Inside the upper arm, a link carries everything below the shoulder: 120 a year.

Datum: shoulder centre; x sideways, y rearwards, z up.
- Above: a gearbox output facing forward at y −41, on the y axis. M3 threads on a 40 circle, a recess 29 across, a shaft end 24 across standing 1 proud. A 15 mm cable tube reaches 8 forward and must turn with the link.
- Below: a flange at z −88, with M4 clearance holes at (±11, −42) and (±29, −22) and a 3 mm dowel at (0, −36). Its servo, 58 across, stands on it and rises 38, on the z axis.
- Arm shell: seats at y −49, with M3 screws at x ±17.5, z −34 and −80. Near the flange its inside is 22 to either side at y −49, and 43 at y −33.

Worst load: the arm straight forward with its payload, 12 N m about the shoulder.

The gearbox face and the flange face are square to each other, and any error shows as a crooked arm. So the link is one piece, milled from 6061-T6, with both faces cut from the solid instead of bolted together.

An 8 mm plate hangs from the gearbox, centred by a 28.96 mm spigot and held by six M3 screws. A 1.5 mm relief clears the shaft end, and a set screw from the top grips the cable tube.

At its foot the plate grows into a saddle round the servo, 27 mm deep and 18 mm high. The saddle's 58.2 mm bore clears the servo by 0.1 mm. Four M4 threads, 13 mm deep, and the dowel hold the flange. The saddle's front corners are cut away to clear the shell.

Below the gearbox, the plate is weakest at the upper shell screws, where 43 mm less two 3 mm threads remain: 12,000 / (37 x 8² / 6) = 30 MPa. The alloy yields at about 275.

The part in CadQuery (millimetres):

```python
"""Arm link."""

import math
import cadquery as cq

PITCH = {3: 0.5, 4: 0.7}  # ISO 261 coarse
CLEAR = {3: 3.4}  # ISO 273


def grid(us, vs):
    return [(u, v) for u in us for v in vs]


STRAIN_WAVE_HOLLOW_OPCD = 40  # output bolt circle
CABLE_TUBE_D = 15
LOCK_Z = 4.5
SERVO_D = 58
LINK_BOLTS, LINK_DOWEL = grid((-11, 11), [-42]) + grid((-29, 29), [-22]), -36
ROLL_Y = -41
LINK_T = 8
TWIST_Z = -88
CAP_SCREWS = grid((-17.5, 17.5), (-34, -80))


def outline(plane, corners):
    """A closed wire on a workplane through corners (u, v, radius)."""
    points, runs = [cq.Vector(c[0], c[1]) for c in corners], []
    for k, (c, p) in enumerate(zip(corners, points)):
        a = (points[k - 1] - p).normalized()
        b = (points[(k + 1) % len(points)] - p).normalized()
        half = math.acos(a.dot(b)) / 2
        reach = c[2] / math.tan(half)
        middle = p + (a + b).normalized() * (c[2] / math.sin(half) - c[2])
        runs.append([p + a * reach, middle, p + b * reach])
    wire, last = plane.moveTo(runs[0][0].x, runs[0][0].y), runs[0][0]
    for start, middle, end in runs:
        if (start - last).Length > 1e-6:
            wire = wire.lineTo(start.x, start.y)
        wire = wire.threePointArc((middle.x, middle.y), (end.x, end.y))
        last = end
    return wire.close()


def paired(corners):
    """One side of an outline, and its mirror image."""
    return corners + [(-c[0], *c[1:]) for c in reversed(corners)]


TUBE_SEAT, SHAFT_RELIEF = CABLE_TUBE_D / 2 + 0.03, (13, 1.5)  # the reducer's shaft end stands 1 proud
OUTPUT_SPIGOT = (14.48, 0.9)  # it centres a link in the 29 recess of the reducer's output

LINK_FOOT, LINK_HALF, LINK_SADDLE = (27, -70), 21.5, SERVO_D / 2 + 0.1  # how far the foot stands out, and its upper edge
LINK_HORN = (35.5, -33)  # half the foot's width, and where its front corners are cut back to

front = ROLL_Y - LINK_T
front_plane = cq.Workplane("XZ", origin=(0, front, 0))  # negative extrusions run to the rear
roll_plane = cq.Workplane("XZ", origin=(0, ROLL_Y, 0))
foot_plane = cq.Workplane("XY", origin=(0, 0, TWIST_Z))

link = outline(
    front_plane,
    paired([
        (LINK_HORN[0], TWIST_Z, 1),
        (LINK_HORN[0], LINK_FOOT[1], 3),
        (LINK_HALF, LINK_FOOT[1], 9),
        (LINK_HALF, -20, 20),
        (27, -6, 27),
        (27, 27, 27),
    ]),
).extrude(-(LINK_T + LINK_FOOT[0]))

# the plate above the foot, with its spigot
behind = (
    cq.Workplane("XY")
    .box(80, -ROLL_Y, 40 - LINK_FOOT[1], centered=(True, False, False))
    .translate((0, ROLL_Y, LINK_FOOT[1]))
    .cut(roll_plane.circle(OUTPUT_SPIGOT[0]).extrude(-OUTPUT_SPIGOT[1]))
)
link = link.cut(behind)

# shaft relief and cable tube bore
link = link.cut(
    roll_plane.workplane(offset=-2).circle(SHAFT_RELIEF[0]).extrude(SHAFT_RELIEF[1] + 2)
)
link = link.cut(front_plane.circle(TUBE_SEAT).extrude(-(LINK_T + LINK_FOOT[0])))

# the servo's saddle, and the foot's front corners
link = link.cut(foot_plane.circle(LINK_SADDLE).extrude(20))
for s in (1, -1):
    corner = (
        foot_plane
        .polyline([(s * LINK_HALF, front), (s * LINK_HORN[0], LINK_HORN[1]), (s * LINK_HORN[0], front)])
        .close()
        .extrude(LINK_FOOT[1] + 10 - TWIST_Z)
    )
    link = link.cut(corner)

# output bolts
link = link.cut(
    front_plane
    .polarArray(STRAIN_WAVE_HOLLOW_OPCD / 2, 0, 360, 6)
    .circle(CLEAR[3] / 2)
    .extrude(-LINK_T)
)

# cap screws: the lower ones are blind, with a tap drill running on
link = link.cut(front_plane.pushPoints(CAP_SCREWS).circle(3 / 2).extrude(-LINK_T))
link = link.cut(
    front_plane
    .pushPoints([(x, z) for x, z in CAP_SCREWS if z < LINK_FOOT[1]])
    .circle((3 - PITCH[3]) / 2)
    .extrude(-(LINK_T + 3 * PITCH[3]))
)

# link bolts and dowel in the foot
link = link.cut(foot_plane.pushPoints(LINK_BOLTS).circle(4 / 2).extrude(13))
link = link.cut(
    foot_plane.pushPoints(LINK_BOLTS).circle((4 - PITCH[4]) / 2).extrude(13 + 3 * PITCH[4])
)
link = link.cut(
    foot_plane.center(0, LINK_DOWEL).circle(2.98 / 2).extrude(LINK_FOOT[1] - TWIST_Z)
)

# The hole of the set screw by which a link turns its module's cable tube, and with it the output encoder's ring.
lock_plane = cq.Workplane("XY", origin=(0, ROLL_Y - LOCK_Z, CABLE_TUBE_D))
link = link.cut(lock_plane.circle(CLEAR[3] / 2).extrude(27 - CABLE_TUBE_D))
link = link.cut(lock_plane.circle(3 / 2).extrude(-8))

result = link
```
